At the end of a drone's hollow aluminium arm, this part carries a motor that lifts 50 N and twists with 1.5 N m; sixty are needed a year. From the motor's seat on the rotor axis, the arm ends 32 mm inboard, its top is 2 mm and its underside 48.5 mm below the seat, and it is 32 mm wide at 52 mm inboard and 30.5 mm at its end, with 7 mm edges and walls leaning in 4 degrees above and below its widest line, 27 mm under the seat, but welding leaves its tip slightly out of true and the seat must end up level. The motor has four M4 threads on a 30 mm circle, a shaft end needing 12 mm of clearance, and three 3 mm leads that dive inboard from 14.5 mm behind the axis; its screws, with 7.6 mm heads, come from below through a 30 x 29 x 2 mm metal plate and 8 mm metal sleeves 3 mm long, in rain and sun.

A socket, a seat and a hollow nose in one piece would need a costly mould, and sixty a year do not pay for it. The cap is sintered in PA12.

It slides 20 mm over the arm and is bonded with a 0.2 mm gap all round. That gap lets a jig tilt the cap by about a degree, 0.4 mm in 20, to level the seat. The mouth opens by a further 0.5 mm as a lead-in. The lift's bending, 50 N x 42 mm, puts only about 45 N on the bonds above and below.

Walls are about 2 mm and the seat is 3 mm, equal to the sleeves, which sit in 8.3 mm holes and keep the screws' clamp off the nylon. The underside slopes up to a nose 8 mm high. Four 8.5 mm holes through it let the screw heads and a key pass. A slot of 13.5 x 13 mm behind the motor takes the leads into the arm. Left open to the sky, it would let rain run down the sloping floor into the arm, so once the motor is on, the slot is filled round the leads with polyurethane sealant, through the seat's full 3 mm. To change the motor, the sealant is cut out and laid afresh.

CAD program (CadQuery, mm):

```python
"""Motor cap."""

import math
import cadquery as cq

SEAM = 67
SEAT = 94
DRAFT, EDGE_R = 4, 7
ARM_ROOT, ARM_ROOT_W = -230, 45  # places on an arm count outward from its rotor axis
CAP_MOUTH, ARM_TIP_W = -52, 32
ARM_END = -32  # the arm is cut off here, inside the cap
TIP_TOP, TIP_BOTTOM = 92, 45.5
CAP_WALL, CAP_SEAT_T, GLUE_LINE, CAP_LEAD_IN = 2, 3, 0.2, 0.5  # each arm's tip is abraded to fit its cap, primed, and bonded with toughened acrylic
CAP_NOSE, CAP_NOSE_H = 18, 8
CAP_ROWS = [(ARM_END, 16.8, 17.8, 16.5, 7), (-15, 17.8, 18, 17.2, 3.5), (13, 17.8, 18, 17.6, 3.5), (16.5, 16.3, 16.5, 16.2, 3.5), (CAP_NOSE, 12.8, 13, 12.8, 3.5)]
CAP_ROOM_ROWS = [(ARM_END, 14.8, 15.8, 14.5, 5), (-15, 15.8, 16, 15.2, 1.2), (12.5, 15.8, 16, 15.6, 1.2), (15, 14.6, 14.8, 14.6, 1.2), (16, 12.3, 12.5, 12.3, 1.2)]
SHAFT_RELIEF, ACCESS_HOLE = 12, 8.5
LIMITER_HOLE = 8.3
LEAD_SLOT, LEAD_SLOT_X = (13.5, 13), -23.25  # filled round the leads with polyurethane sealant once the motor is on
PLATE_T = 2
MOTOR_PCD = 30
LEAN = math.tan(math.radians(DRAFT))


def arm_half_width(s):
    return (ARM_TIP_W + (ARM_ROOT_W - ARM_TIP_W) * (s - CAP_MOUTH) / (ARM_ROOT - CAP_MOUTH)) / 2


def arm_section(x, top, mid, bottom, halves, radius):
    """A section across an arm or cap, from its half widths at three heights."""
    right = list(zip(halves, (top, mid, bottom)))[::-1]
    points = right + [(-y, z) for y, z in right[::-1]]
    outline = cq.Wire.makePolygon([cq.Vector(x, y, z) for y, z in points], close=True)
    corners = [v for v in outline.Vertices() if abs(v.Z - mid) > 1e-3]
    return outline.fillet2D(radius, corners)


def tip_section(x, grow):
    """The arm's tip at x, grown all round."""
    top, mid, bottom, half = TIP_TOP - SEAT + grow, SEAM - SEAT, TIP_BOTTOM - SEAT - grow, arm_half_width(x) + grow
    return arm_section(x, top, mid, bottom, (half - (top - mid) * LEAN, half, half - (mid - bottom) * LEAN), EDGE_R + grow)


CAP_KNEE = TIP_BOTTOM - SEAT - CAP_WALL
CAP_SLOPE = math.atan2(-CAP_NOSE_H - CAP_KNEE, CAP_NOSE - ARM_END)


def cap_bottom(x):
    return CAP_KNEE + (x - ARM_END) * math.tan(CAP_SLOPE)


def cap_body():
    """The socket stops on the arm's end. The screws are reached through the sloping underside."""
    def sections(rows, top, rise):
        return [arm_section(x, top, (top + cap_bottom(x) + rise) / 2, cap_bottom(x) + rise, halves, r) for x, *halves, r in rows]

    outside = cq.Solid.makeLoft([tip_section(CAP_MOUTH, CAP_WALL), *sections(CAP_ROWS, 0, 0)], True)
    socket = cq.Solid.makeLoft([tip_section(CAP_MOUTH, GLUE_LINE + CAP_LEAD_IN), tip_section(CAP_MOUTH + 1, GLUE_LINE), tip_section(ARM_END, GLUE_LINE)], True)
    room = cq.Solid.makeLoft(sections(CAP_ROOM_ROWS, -CAP_SEAT_T, CAP_WALL / math.cos(CAP_SLOPE)), True)

    shaft_relief = cq.Workplane("XY").circle(SHAFT_RELIEF / 2).extrude(-CAP_SEAT_T - 1)
    limiter_holes = (
        cq.Workplane("XY")
        .polarArray(MOTOR_PCD / 2, 45, 360, 4)
        .circle(LIMITER_HOLE / 2)
        .extrude(-CAP_SEAT_T - 1)
    )
    access_holes = (
        cq.Workplane("XY", origin=(0, 0, -CAP_SEAT_T - PLATE_T))
        .polarArray(MOTOR_PCD / 2, 45, 360, 4)
        .circle(ACCESS_HOLE / 2)
        .extrude(-SEAT)
    )
    return (
        cq.Workplane(obj=outside)
        .cut(cq.Workplane(obj=socket))
        .cut(cq.Workplane(obj=room))
        .cut(shaft_relief)
        .cut(limiter_holes)
        .cut(access_holes)
    )


def lead_slot():
    return (
        cq.Workplane("XY", origin=(LEAD_SLOT_X, 0, 0))
        .rect(*LEAD_SLOT)
        .extrude(-CAP_SEAT_T - 1)
        .edges("|Z")
        .fillet(2)
    )


result = cap_body().cut(lead_slot())
```
